- Protects three leads where they leave a drone's arm through a hole, and loop outward to a controller box.
- Datum: centre of the hole, on the arm's axis.
- Arm: aluminium tube, 40 mm outside, 1 mm wall, with a 20 mm hole in its top.
- Leads: two of 4.4 mm and one of 2.5 mm. A slit plug of 16.5 mm is pressed in round them afterwards.
- A connector of 15.5 by 8.2 mm, already on the leads, must pass through first.
- The controller box begins 66 mm outward of the hole.
- The leads shake against the arm in flight.
- Pesticide, sun, daily rinsing.
- 1,500 needed a year.

The tube's thin edge would cut the leads, so the hole needs a soft lining that also seals. EPDM stands weather and water, and a simple press mould with a half-round core shapes it.

The grommet is 20 mm outside, to fill the hole, with a 16 mm way through it. The connector is wider than that across its corners, so the rubber gives as it passes. The grommet reaches down to 15.5 mm above the arm's axis. On a round tube the hole's lowest inner edge is at 16.2 mm, so the whole edge is covered.

A half shell, 2.5 mm thick and 69 mm long, lies on the tube. Most of it runs outward under the loop of the leads, and it gives a broad face for bonding. It ends 11 mm short of the box.

CAD program (build123d, mm):

```python
"""Cable saddle. A rubber half shell on the outer tube, with a grommet for the controller's leads."""

from build123d import *

TUBE_D = 40
SADDLE_FROM, SADDLE_TO, SADDLE_T, PORT_X, PORT_D, PORT_WAY = -169, -100, 2.5, -155, 20, 16  # an XT60 plug passes


def rod(diameter, start, end, mode=Mode.ADD):
    """A round feature from one point to another, on the part that is being built."""
    run = Vector(end) - Vector(start)
    add(Solid.make_cylinder(diameter / 2, run.length, Plane(start, z_dir=run)), mode=mode)


def bore(diameter, start, end):
    rod(diameter, start, end, Mode.SUBTRACT)


with BuildPart() as piece:
    rod(TUBE_D + 2 * SADDLE_T, (SADDLE_FROM - PORT_X, 0, 0), (SADDLE_TO - PORT_X, 0, 0))
    bore(TUBE_D, (SADDLE_FROM - PORT_X, 0, 0), (SADDLE_TO - PORT_X, 0, 0))
    split(bisect_by=Plane.XY)
    rod(PORT_D, (0, 0, TUBE_D / 2 - 4.5), (0, 0, TUBE_D / 2 + 5))
    Hole(PORT_WAY / 2)

result = piece.part
```
